- Long side of a small rover's closed chassis; it carries three wheel drives. Ten a year.
- Datum: ground under the middle axle, x forward, z up, in mm.
- Axles at x = −162, 0 and 162, z = 75. At each, a bearing unit outside (flange 50 across) and a motor mount inside clamp the wall with four M4 screws at ±16.5 along x and ±11 along z. The unit's 28 mm pilot passes through and is centred by the motor mount.
- M4 threads inside: deck rail at x = ±38 and ±114, z = 175; floor at x = ±50 and ±112, z = 62; end walls at x = ±190, z = 62, 150 and 175. These screws must end flush outside.
- End walls' outer faces at x = ±210; floor's underside at z = 50; deck's underside at z = 185.
- Load: 70 N up at one wheel, 45 mm outside the wall, with 42 N sideways either way at the ground, 75 mm below the axle.
- Dry sand; wiped clean.

The wall is a flat plate, 420 × 135 mm, that closes the box from floor to deck. I laser it from 3 mm 5052.

The flush screws set the thickness. An M4 countersink 9 mm across needs 2.25 mm to narrow to its 4.5 mm hole, so 1.5 mm sheet would be cut right through; 3 mm leaves 0.75 mm of straight hole. The 14 flush holes are drilled and countersunk in a jig, which keeps each cone on its hole's axis.

The axle openings are 28.4 mm. They only clear the 28 mm pilot, because the motor mount centres it, so a laser-cut edge is good enough.

At worst both wheel loads tip the bearing flange about its upper edge: (70 × 45 + 42 × 100) / 36 = 204 N, shared by the two lower screws. That is little for M4. At 420 mm the plate is too long for a 300 mm tumbler, so its edges are deburred by hand.

The model, in CadQuery:

```python
"""Side wall, drawn flat: y is the height above the ground (the brief's z), and z runs outward from the inner face."""

import cadquery as cq

DECK_T = 2
PLATE = 3
CLEAR = {3: 3.4, 4: 4.5, 5: 5.5}
SINK = {3: 6.8, 4: 9}
HALF_L = 210
BELLY = 50
DECK_Z = 187
WALL_TOP = DECK_Z - DECK_T
TOP_ROW, LOW_ROW, WALL_PITCH = 175, 62, 76
RAIL_SCREWS = [k * WALL_PITCH for k in (-1.5, -0.5, 0.5, 1.5)]
CORNER_X = 2.5 * WALL_PITCH
CORNER_SCREWS = (TOP_ROW, 150, LOW_ROW)
FLOOR_SCREWS = (-112, -50, 50, 112)
AXLE_PITCH, TYRE_D = 162, 150
AXLE_Z, AXLES = TYRE_D / 2, {"rear": -AXLE_PITCH, "middle": 0, "front": AXLE_PITCH}
PILOT_D = 28
BLOCK_BOLTS = [(x, y) for x in (-16.5, 16.5) for y in (-11, 11)]

WALL_HOLES = [*[(x, TOP_ROW) for x in RAIL_SCREWS], *[(x, LOW_ROW) for x in FLOOR_SCREWS], *[(s * CORNER_X, z) for s in (-1, 1) for z in CORNER_SCREWS]]

wall = (
    cq.Workplane("XY")
    .center(0, (BELLY + WALL_TOP) / 2)
    .rect(2 * HALF_L, WALL_TOP - BELLY)
    .extrude(PLATE)
    .edges("|Z")
    .fillet(1)
    .faces(">Z")
    .workplane(origin=(0, 0, PLATE))
    .pushPoints(WALL_HOLES)
    .cskHole(CLEAR[4], SINK[4], 90)
    .pushPoints([(x, AXLE_Z) for x in AXLES.values()])
    .hole(PILOT_D + 0.4)
    .pushPoints([(x + u, AXLE_Z + v) for x in AXLES.values() for u, v in BLOCK_BOLTS])
    .hole(CLEAR[4])
)

result = wall
```
